Short shaft in a robot's wrist, with a mitre gear on its inner end and a spur gear on its outer end. Distances are from the point where the mitre gears' axes cross.

- Mitre gear: 20 teeth, module 2, 15 mm bore, 15 to 36.5, with a 5 x 5 x 20 key from 16 to 36. A 0.5 mm shim lies on each side to set the mesh.
- Ball bearings: 15 x 35 x 11, at 37 to 48 and 70 to 81.
- Spur gear: 15 mm bore, 81.5 to 104, key 5 x 5 x 20 from 83 to 103, with a 0.5 mm shim next to the bearing.
- Another shaft, 13 mm thick, may pass through the crossing point, so this one must end at least 8 mm from that point.
- A cover lies at 110.
- Torque 23.5 N m at the peak, in both directions. Neither gear may creep along the shaft.
- Two per robot, 600 a year.

Bearings and gears all have 15 mm bores, so the shaft is 15 mm at both ends, with a 20 mm collar from 48 to 70 that both bearings stop against. On each side bearing, shim and gear stack up against the collar, and a snap ring holds them. Its groove is 14.4 mm across. The ends run to 11.5 and 107 mm, which leaves a land of 1.9 mm outside each groove.

The keyways are 3 mm deep and leave 12 mm: 16 × 23.5 N m / (π × 12³) = 69 MPa in shear. The overhung mitre gear adds bending: about 1.5 kN on 26 mm is 39 N m, or 120 MPa in the middle of the bearing. That reverses with every turn, so I choose 42CrMo4, hardened, over plain carbon steel.

The shaft is turned, the keyways are milled, and after hardening the 15 mm seats are ground 0.01 mm over size, tight for both bearings and gears.

The model, in CadQuery:

```python
"""Cross shaft."""

import cadquery as cq

LEAD_IN = 0.5
TIGHT = 0.01  # of a bearing's seat on a shaft: k5

SHIM = 0.5
SNAP_GROOVE, SNAP_SLOT = 14.4, 1.1
KEY_TIGHT = 0.02  # P9
MITRE_FRONT = 15
MITRE_BACK = 37
SNAP_LAND = 3
MITRE_NOSE = SHIM + SNAP_LAND  # how far a shaft stands out of its mitre gear
KEY_SHAFT, KEY_WIDTH, KEY_HEIGHT, KEY_SUNK = 15, 5, 5, 3  # DIN 6885 A
KEY_LENGTH = 20
MITRE_KEY, SPUR_KEY = (16, 36), (83, 103)
GEAR_SEAT = KEY_SHAFT + TIGHT
CROSS_BEARING_SEAT = 20
CROSS_BEARING_Z = (MITRE_BACK, 70)
SPUR_SPAN = (92, 104)
CROSS_GROOVES = (MITRE_FRONT - SHIM - SNAP_SLOT, SPUR_SPAN[1])

start = MITRE_FRONT - MITRE_NOSE
shoulder = MITRE_BACK + 11
bearing_end = CROSS_BEARING_Z[1]
end = SPUR_SPAN[1] + SNAP_LAND
gear_radius = GEAR_SEAT / 2
bearing_radius = CROSS_BEARING_SEAT / 2

# The half section (radius, length along the axis), chamfered on the outside
shaft = (
    cq.Workplane("XZ")
    .polyline([
        (0, start),
        (gear_radius - LEAD_IN, start),
        (gear_radius, start + LEAD_IN),
        (gear_radius, shoulder),
        (bearing_radius - LEAD_IN, shoulder),
        (bearing_radius, shoulder + LEAD_IN),
        (bearing_radius, bearing_end - LEAD_IN),
        (bearing_radius - LEAD_IN, bearing_end),
        (gear_radius, bearing_end),
        (gear_radius, end - LEAD_IN),
        (gear_radius - LEAD_IN, end),
        (0, end),
    ])
    .close()
    .revolve(360, (0, 0, 0), (0, 1, 0))
)

# Keyways on the +x side
keyways = (
    cq.Workplane("YZ", origin=(KEY_SHAFT / 2 - KEY_SUNK, 0, 0))
    .pushPoints([(0, sum(span) / 2) for span in (MITRE_KEY, SPUR_KEY)])
    .slot2D(KEY_LENGTH, KEY_WIDTH - KEY_TIGHT, 90)
    .extrude(KEY_HEIGHT)
)
shaft = shaft.cut(keyways)

# Snap ring grooves
for z in CROSS_GROOVES:
    groove = (
        cq.Workplane("XY", origin=(0, 0, z))
        .circle(KEY_SHAFT / 2 + 1)
        .circle(SNAP_GROOVE / 2)
        .extrude(SNAP_SLOT)
    )
    shaft = shaft.cut(groove)

result = shaft
```
